- A hand knob that tightens a clamp on a laboratory machine; each machine has two, so 8,000 are needed a year.
- Datum: the outer face of a steel washer, 12 mm across, on which the knob bears.
- An M6 stud stands 9.9 to 10.4 mm out of the washer.
- The thread is in a bought brass insert: hexagonal, 8.5 mm across flats, 12 mm long, with two grooves 1.5 mm wide and 7.6 mm across at their floor.
- The user applies 1.5 N m with bare or gloved fingers, which draws the stud with about 1,250 N.
- Neighbours leave a space 44 mm across round the axis.
- It is wiped with ethanol and often handled.

A hand must put 1.5 N m on this knob. At 32 mm across, two opposed fingers push with 1,500 / 32 = 47 N each, and 6 mm a side stays free inside the 44 mm. Sixteen shallow flutes stop them slipping.

The knob is moulded in glass-filled PA6 round the brass insert. The hexagon carries the torque, and plastic in the two grooves keeps the insert from pulling out.

A solid knob would sink and warp as it cools, so this one is a shell with 2.4 mm walls and a central boss. The boss is 13 mm across, leaves 1.6 mm of plastic at the hexagon's corners, and has a 0.8 mm radius at its root.

The boss stands 3 mm below the rim. Only the boss and its insert meet the washer, and the rim never rubs on the machine. Behind the insert the bore runs on to 15.6 mm, so the stud can't bottom. That last 3.6 mm is an M6 thread too, formed by a threaded pin that carries the insert in the mould and is unscrewed from the moulded knob. A plain bore 6 mm across couldn't be moulded: its core pin would have to come out through the insert's M6 thread, which is only about 5 mm across inside.

The part in OpenSCAD (millimetres):

```openscad
// Clamp knob.

$fn = 96;

eps = 0.01;

// Knob
knob_d = 32;
knob_z0 = 3;
knob_z1 = 18;
knob_wall = 2.4;
knob_draft = 3;
flutes = 16;
flute_d = 5;

// Boss
boss_d = 13;
boss_top = 16;
boss_draft = 1;
blend_r = 0.8;
bore_d = 6;  // M6 thread, in the insert and in the plastic behind it; drawn plain

// Insert
insert_flats = 8.5;
insert_length = 12;
groove_d = 7.6;
groove_width = 1.5;

ceiling = knob_z1 - knob_wall;


module tube(bore, d, length, z = 0) {
    translate([0, 0, z])
        difference() {
            cylinder(d = d, h = length);
            translate([0, 0, -eps]) cylinder(d = bore, h = length + 2 * eps);
        }
}

// Drafted section with rounded top corners; it runs on below z0.
module knob_section(d, z0, z1, inset) {
    run = 5;
    r = inset > 0 ? 0.8 : 2.8;
    low = d / 2 - inset + run * tan(knob_draft);
    high = d / 2 - inset - (z1 - inset - z0) * tan(knob_draft);
    offset(r = r) offset(delta = -r)
        polygon([[-low, z0 - run], [low, z0 - run], [high, z1 - inset], [-high, z1 - inset]]);
}

module knob_shell(d, z0, z1, flutes) {
    difference() {
        rotate_extrude()
            intersection() {
                difference() {
                    knob_section(d, z0, z1, 0);
                    knob_section(d, z0, z1, knob_wall);
                }
                translate([0, z0]) square([d, z1 - z0 + 1]);
            }
        for (i = [0 : flutes - 1])
            rotate([0, 0, (i + 0.5) * 360 / flutes])
                translate([d / 2 + 2, 0, z0 - 1])
                    rotate([0, -knob_draft, 0])
                        cylinder(d = flute_d, h = (z1 - z0 + 2) / cos(knob_draft));
    }
}

// Widens toward the top, with a rounded root under the ceiling.
module boss() {
    steps = 24;
    cz = ceiling - blend_r;
    cx = boss_d / 2 + cz * tan(boss_draft) + blend_r / cos(boss_draft);
    rotate_extrude()
        polygon(concat(
            [[0, 0], [boss_d / 2, 0]],
            [for (i = [0 : steps])
                let (a = 180 - boss_draft - i * (90 - boss_draft) / steps)
                [cx + blend_r * cos(a), cz + blend_r * sin(a)]],
            [[cx, boss_top], [0, boss_top]]
        ));
}

// bought, and moulded in
module knob_insert() {
    difference() {
        translate([0, 0, -eps])
            cylinder(r = insert_flats / 2 / cos(30), h = insert_length + eps, $fn = 6);
        for (z = [3, 7.5])
            tube(groove_d, 12, groove_width, z);
    }
}

difference() {
    union() {
        knob_shell(knob_d, knob_z0, knob_z1, flutes);
        boss();
    }
    translate([0, 0, -2 * eps]) cylinder(d = bore_d, h = ceiling + 2 * eps);
    knob_insert();
}
```
